- Keeps a lifting arm from turning about a column, and stops it at both ends of its travel if the limit switches fail.
- It stands on a steel bed 25 mm thick, in an M12 thread. Datum: the bed's top face.
- The arm is 15 mm thick, with a bronze bush of 16 mm bore, 20 mm outside and 15 mm length. Its underside travels from 40 to 65 mm above the bed.
- A screw jack, 41 mm further out on the same arm, can push or pull with 6,000 N at most.
- The arm is fitted, and comes off again, from above.
- Greased surroundings, slow movement, a few strokes an hour.
- 60 a year.

The pin has two jobs, guide and stop, and one turned piece of C45 does both. A collar 25 mm across and 40 mm high forms the lower stop. It is wider than the 20 mm bush, so it meets the arm itself and cannot push the bush out.

Above it, a 15.9 mm shank runs in the 16 mm bush and ends at 80 mm, level with the top of the raised arm. An M8 thread, 18 mm deep, in that end takes a screw and a washer as the upper stop, so the arm still goes on from above. The washer is 26 mm across and 4 mm thick, so it too meets the arm itself; a common M8 washer, 16 mm across, would slip into the bush and stop nothing. At 6,000 N the M8 screw sees 6,000/36.6 = 164 MPa.

Below, an M12 stud 20 mm long screws into the bed. Its relief of 9.4 mm diameter carries 86 MPa under the same pull. Two flats, 22 mm across the collar, take a spanner.

The part in CadQuery (millimetres):

```python
"""Guide pin. Keeps the lift arm from turning; its collar and the washer on its top end the travel."""

import cadquery as cq

EASY = 0.1  # a large spigot, or a guide, is so much under its bore
EDGE = 0.5
PITCH = {8: 1.25, 12: 1.75}
FLATS, FLATS_W, POST_FLATS_H = {25: 22}, 16, 22  # spanner flats on a round
POST_STUD_L = 20  # of the M12 ends of posts and pins
GUIDE_BUSH = (16, 20, 15)
BED_Z = 500
BED_T = 25
BED_TOP_Z = BED_Z + BED_T
RING_LIFT = (-20, 5)
STUD_THREAD = 18
SLEEVE_Z = 600
LIFT_ARM_T = 15
GUIDE_COLLAR = 25


def core_hole(size):
    return round(size - PITCH[size], 1)


def turned(points):
    """Revolves (radius, height) points about Z."""
    return cq.Workplane("XZ").polyline(points).close().revolve(360, (0, 0), (0, 1))


low, top = SLEEVE_Z - LIFT_ARM_T + RING_LIFT[0] - BED_TOP_Z, SLEEVE_Z + RING_LIFT[1] - BED_TOP_Z

# a thread that starts from below, and its relief (DIN 76) under the shoulder
pitch = PITCH[12]
thread_r, relief_r = 12 / 2, round(12 - 1.5 * pitch, 1) / 2
lead, relief_z = 0.75 * pitch, -2 * pitch
collar_r, guide_r = GUIDE_COLLAR / 2, (GUIDE_BUSH[0] - EASY) / 2

body = turned([
    (0, -POST_STUD_L),
    (thread_r - lead, -POST_STUD_L),
    (thread_r, -POST_STUD_L + lead),
    (thread_r, relief_z - EDGE),
    (thread_r - EDGE, relief_z),
    (relief_r, relief_z),
    (relief_r, 0),
    (collar_r - EDGE, 0),
    (collar_r, EDGE),
    (collar_r, low - EDGE),
    (collar_r - EDGE, low),
    (guide_r, low),
    (guide_r, top - EDGE),
    (guide_r - EDGE, top),
    (0, top),
])

# blind M8 thread, with the core hole drilled two and a half pitches further
core = core_hole(8)
thread_end = top - STUD_THREAD
floor = thread_end - 2.5 * PITCH[8]
tapped = turned([
    (0, top),
    (8 / 2, top),
    (8 / 2, thread_end),
    (core / 2, thread_end),
    (core / 2, floor),
    (0, floor - 0.3 * core),
])

# spanner flats
flat_x = FLATS[GUIDE_COLLAR] / 2
flats = (
    cq.Workplane("XY", origin=(0, 0, POST_FLATS_H - FLATS_W / 2))
    .pushPoints([(side * (flat_x + GUIDE_COLLAR) / 2, 0) for side in (-1, 1)])
    .rect(GUIDE_COLLAR - flat_x, 2 * GUIDE_COLLAR)
    .extrude(FLATS_W)
)

result = body.cut(tapped).cut(flats)
```
